When an operator pushes a fresh 10 ml syringe into a robot's holder, this foot must stop and centre its lower end, against a push of up to 50 N. Taking the syringe's axis and the end face of the holder's bar as datum, the bar is 14 mm wide, reaches from 22 to 30 mm off the axis, and has two M3 threads at ±3.5 mm, 26 mm off it; the syringe has a 19 mm barrel that narrows in a 45 degree cone, 13 mm across at the datum face, to a 10 mm Luer collar, which must pass with the needle fitted. It works among adhesives, and we need 400 a year.

The foot is a small flat lug with an eye, milled from 6061-T6 flat bar and anodised so that adhesive wipes off.

The eye is bored 12 mm, so the 10 mm collar passes with 1 mm all round. A 45 degree chamfer widens its mouth to 13 mm. The barrel's cone lands on that chamfer, which centres the syringe and stops it at the same height each time.

Round the eye the lug is 18 mm across, which leaves 3 mm of wall. A neck as wide as the bar runs up to the two screws, with 6 mm fillets where it meets the eye.

The weakest place is the row of screw holes, where 7.2 mm of width remain. At 6 mm thick, a push of 50 N at 26 mm gives 50 x 26 / (7.2 x 6² / 6) = 30 MPa, far below yield.

The part in CadQuery (millimetres):

```python
"""Cradle foot. Needle and Luer collar pass its eye, and the barrel's cone seats in the eye's chamfer.

x runs up the syringe's axis from the needle's tip, so the end face of the bar lies at x = 40; z runs from the axis toward the bar.
"""

import cadquery as cq

CLEAR = {3: 3.4, 4: 4.5, 5: 5.5, 6: 6.6, 8: 9.0}
LEAD = 0.5  # chamfer at the eye's mouth, on which the barrel's cone lands
BAR_X = (40, 105)
BAR_Z = (22, 30)
BAR_W = 14
CRADLE_FOOT_T = 6
CRADLE_SCREWS_Y = (-3.5, 3.5)
EYE_D = 18
EYE_BORE = 12
BAR_MID = sum(BAR_Z) / 2

foot = (
    cq.Workplane("YZ", origin=(BAR_X[0], 0, 0))
    .circle(EYE_D / 2)
    .extrude(-CRADLE_FOOT_T)
    .moveTo(0, BAR_Z[1] / 2)
    .rect(BAR_W, BAR_Z[1])
    .extrude(-CRADLE_FOOT_T)
    .edges("|X")
    .filter(lambda e: 1 < e.Center().z < EYE_D / 2)
    .fillet(6)
    .pushPoints([(0, 0)])
    .cskHole(EYE_BORE, EYE_BORE + 2 * LEAD, 90)
    .pushPoints([(y, BAR_MID) for y in CRADLE_SCREWS_Y])
    .hole(CLEAR[3])
)

result = foot
```
